- Holds the chip ejector of a die bonder on its granite base. The ejector hangs in a well through the stone.
- Datum: the ejector's axis at the granite's top face; x to the rear, y across, z up.
- Well: 110 mm across, centred at x -25, so its front edge is at x -80. The stone ends at x -150.
- Granite: bonded M8 inserts, 14 mm in diameter and 25 deep, at x -105, y ±20.
- Ejector: an upright plate 50 mm wide and 12 thick, with its front face at x -67. It has screw holes at y ±12, z 15, counterbored 5.5 mm from the rear.
- Load: 110 N up or down on the ejector's axis, if its air slide drives against an obstacle.
- A wafer table passes overhead, 116 mm above the stone.
- Clean, dry air; 12 a year.

The ejector's plate hangs over the well, where nothing can be anchored. This block reaches forward from it to solid stone: 58 x 70 x 30 mm, milled from 6061 aluminium. Its M8 screws stand at x -105, which leaves 20 mm of granite between the insert holes and the well.

The plate bolts to the rear face with two M5 threads, 18 mm deep, at mid-height. That puts them 15 mm from the edge on which the joint would tip. With 110 N on the axis, each screw takes 110 x 67 / 15 / 2 = 246 N, which is light for M5. A thinner block would shorten that lever.

The M8 holes are counterbored 10 mm deep, so the 8 mm heads lie below the surface. An M8 x 35 screw then reaches 15 mm into its insert.

The part in OpenSCAD (millimetres):

```openscad
// Ejector foot.

$fn = 96;

eps = 0.01;

// M8 screws
CLEAR = 9;
COUNTERBORE = 15;
SINK = 10;

EJECTOR_X = -67;  // front face of the ejector's plate
EJECTOR_FOOT_T = 30;
EJECTOR_FOOT_SCREWS = [for (y = [-20, 20]) [-105, y, EJECTOR_FOOT_T]];
EJECTOR_PLATE_SCREWS = [for (y = [-12, 12]) [EJECTOR_X, y, EJECTOR_FOOT_T / 2]];

// Extrudes a rectangle with corners of radius r.
module pad(x, y, z, r) {
    linear_extrude(z)
        offset(r)
            translate([x[0] + r, -y / 2 + r])
                square([x[1] - x[0] - 2 * r, y - 2 * r]);
}

// A hole down from the origin, open at the top.
module hole(d, depth) {
    translate([0, 0, -depth])
        cylinder(d = d, h = depth + eps);
}

// Clearance hole for a screw, counterbored by sink.
module screw_hole(depth, sink) {
    hole(CLEAR, depth + eps);
    hole(COUNTERBORE, sink);
}

difference() {
    pad([-125, EJECTOR_X], 70, EJECTOR_FOOT_T, 3);

    for (p = EJECTOR_FOOT_SCREWS)
        translate(p)
            screw_hole(EJECTOR_FOOT_T, SINK);

    for (p = EJECTOR_PLATE_SCREWS)
        translate(p)
            rotate([0, 90, 0])
                hole(5, 18);
}
```
